Each air cylinder in a robot's gripper needs its type and batch marked where a fitter can read them.

- Place: the top of a nickel-plated aluminium housing. The flat there is 16.8 mm wide between rounded edges.
- Position: centred across the flat, with its middle 34.5 mm behind the housing's front face. The flat ends at 40.9 mm.
- Text area: at least 13 x 8 mm.
- It must stay on at 5 to 60 °C, and withstand grease and wiping with a cloth.
- It carries no load and nothing moves against it.
- 6,000 a year, one on each cylinder.

White PET film with adhesive on the back suits grease, wiping and 60 °C; paper would soak up the grease. A steel-rule die cuts it to shape.

At 15 x 10 mm it leaves 1 mm round the text area. Across the housing, 0.9 mm of flat remains on each side, so no edge has to bend over the rounding and lift. Toward the rear, it ends at 39.5 mm, 1.4 mm before the flat does. The corners have a radius of 1 mm, since a sharp corner is the first to peel when wiped. The film is 0.1 mm thick and adds almost nothing to the height.

The part in CadQuery (millimetres):

```python
"""Label."""

import cadquery as cq

LABEL_W = 15
LABEL_L = 10
LABEL_T = 0.1
LABEL_R = 1

result = (
    cq.Workplane("XY")
    .rect(LABEL_W, LABEL_L)
    .extrude(LABEL_T)
    .edges("|Z")
    .fillet(LABEL_R)
)
```
